A leg joint's gear ends in a thin steel cup, whose boss is screwed to an aluminium output hub. This piece goes on top of the boss, under the screw heads, and centres the cup on the hub within a few hundredths. From the hub's seat, the boss is 4.5 mm high and 40 mm across with a 20 mm bore. The hub has a 20 mm bore too, 5 mm deep.

Eight M6 cap screws on a 30 mm circle clamp with 10.6 kN each. Midway between two pairs of them, two 4 mm pins, pressed into the hub, stand in the boss on a 34 mm circle, and must not be able to work out. The joint bears 229 N m at peak. Grease surrounds everything, and the gear's turning parts begin 18.6 mm above the seat. The shop will make twelve a year.

Under a 10 mm screw head with a 6.6 mm hole, 10.6 kN presses on 44 mm², or about 240 MPa. Ordinary aluminium could settle there and the joint lose some of its clamping, so the retainer is stainless steel 303, which also turns easily.

It is a flanged bush. The 19.99 mm pilot passes through the boss and 3 mm into the hub, so one turned diameter lines up both bores. The flange is 40 mm across, like the boss. The pins reach out to 19 mm radius, so it covers them and they can't creep out.

The flange is 4 mm thick. With the 6 mm screw heads on it, the stack ends 14.5 mm above the seat and clears the turning parts by 4.1 mm. Eight holes on the 30 mm circle leave 1.5 mm between neighbouring heads. A 10 mm hole runs through the middle. All of it is turned from bar, and the screw holes follow on the mill.

The model, in FreeCAD:

```python
"""Knee cup retainer. z = 0 lies on the gear unit's output face; the hub's seat is at z = 13, and the flange lies above it."""

import FreeCAD as App
import Part
from FreeCAD import Vector

REGISTER = 0.01
LEAD_IN = 0.5
CLEAR = {3: 3.4, 4: 4.5, 5: 5.5, 6: 6.6, 8: 9}  # ISO 273, medium

# the leg joint's gear
boss_d = 40
boss_h = 4.5
boss_bore = 20
boss_pcd = 30
boss_screw = 6
retainer_t = 4
cup_z = 13

PILOT_H = 3
CUP_SCREWS = 8

pilot, rim, seat_z = (boss_bore - REGISTER) / 2, boss_d / 2, cup_z + boss_h
bottom, top = cup_z - PILOT_H, seat_z + retainer_t

section = Part.makePolygon([
    Vector(5, 0, bottom),
    Vector(pilot - LEAD_IN, 0, bottom),
    Vector(pilot, 0, bottom + LEAD_IN),
    Vector(pilot, 0, seat_z),
    Vector(rim - LEAD_IN, 0, seat_z),
    Vector(rim, 0, seat_z + LEAD_IN),
    Vector(rim, 0, top),
    Vector(5, 0, top),
    Vector(5, 0, bottom),
])
retainer = Part.Face(section).revolve(Vector(0, 0, 0), Vector(0, 0, 1), 360)

hole = Part.makeCylinder(CLEAR[boss_screw] / 2, top - bottom + 2, Vector(boss_pcd / 2, 0, bottom - 1))
holes = [hole.rotated(Vector(0, 0, 0), Vector(0, 0, 1), i * 360 / CUP_SCREWS) for i in range(CUP_SCREWS)]

result = retainer.cut(holes)
Part.show(result)
```
